Pipettes are pushed into this piece by their mouth ends; it grips them, and joins them airtight to a hand pump.

Depths are measured down from the end of the pump's nose.

- Nose: a smooth bore, 14.0 mm at its end and 13.6 mm at 14 mm up inside.
- Collar: screws on from below. Its thread crests leave 18.4 mm. Its ledge, with a 16.2 mm hole, stops 2.4 mm deep and can clamp the chuck. Below that its bore narrows to 15.6 mm, and other features begin 22.6 mm deep.
- Pipettes: stems of 8.0 mm, and if possible 4.8 mm.
- An 8 mm stem goes in with no more than 25 N and resists a 3 N pull; the joint holds 3 kPa of suction.
- Pulled out by hand for rinsing; steam at 121 °C.
- 100,000 a year.

Two stem sizes call for a taper: the bore narrows from 9.3 to 4.3 mm over 22 mm. An 8 mm stem touches 5.7 mm in. At 12 mm in, the free bore is 6.6 mm, so the rubber is stretched by 0.7 mm a side. I estimate 18 N to push it there and 11 to 13 N to pull it out, both to be tested. A 4.8 mm stem touches only the last 2.2 mm, which is the weak point.

Silicone stretches that far and bears steam. The tube is 15 mm outside, which leaves it room to swell in the collar.

A plug of 14.6 mm, 9 mm long, is squeezed in the nose and seals there. The flange is 18 mm across, to pass the thread, and 3 mm thick, so the ledge squeezes it by 0.6 mm. The passage widens above the throat, so the two core pins of the press mould meet there and draw apart.

CAD program (CadQuery, mm):

```python
"""Chuck."""

import cadquery as cq

CORE_TAPER = 0.2  # draft of the short round cores, a side
TAPER_MOUTH, TAPER_THROAT, TAPER_L = 9.3, 4.3, 22
CHUCK_D, CHUCK_L, CHUCK_LEAD = 15, 22.5, 0.6
FLANGE_D = 18
FLANGE_H = 3
PLUG_D, PLUG_L, PLUG_BORE, PLUG_FLARE = 14.6, 9, 9, 3

# tube, flange, and the plug that seals in the barrel's nose
chuck = (
    cq.Workplane("XZ")
    .polyline([
        (0, -CHUCK_L), (CHUCK_D / 2, -CHUCK_L), (CHUCK_D / 2, -FLANGE_H), (FLANGE_D / 2, -FLANGE_H),
        (FLANGE_D / 2, 0), (PLUG_D / 2, 0), (PLUG_D / 2, PLUG_L), (0, PLUG_L),
    ])
    .close()
    .revolve(360, (0, 0, 0), (0, 1, 0))
    .faces("<Z or >Z")
    .edges()
    .chamfer(CHUCK_LEAD)
)

# the taper that grips the pipette, and the air passage above it
bore = (
    cq.Workplane("XZ")
    .polyline([
        (0, -CHUCK_L), (TAPER_MOUTH / 2, -CHUCK_L), (TAPER_THROAT / 2, TAPER_L - CHUCK_L),
        (PLUG_BORE / 2 - CORE_TAPER, PLUG_FLARE), (PLUG_BORE / 2, PLUG_L), (0, PLUG_L),
    ])
    .close()
    .revolve(360, (0, 0, 0), (0, 1, 0))
)

result = chuck.cut(bore)
```
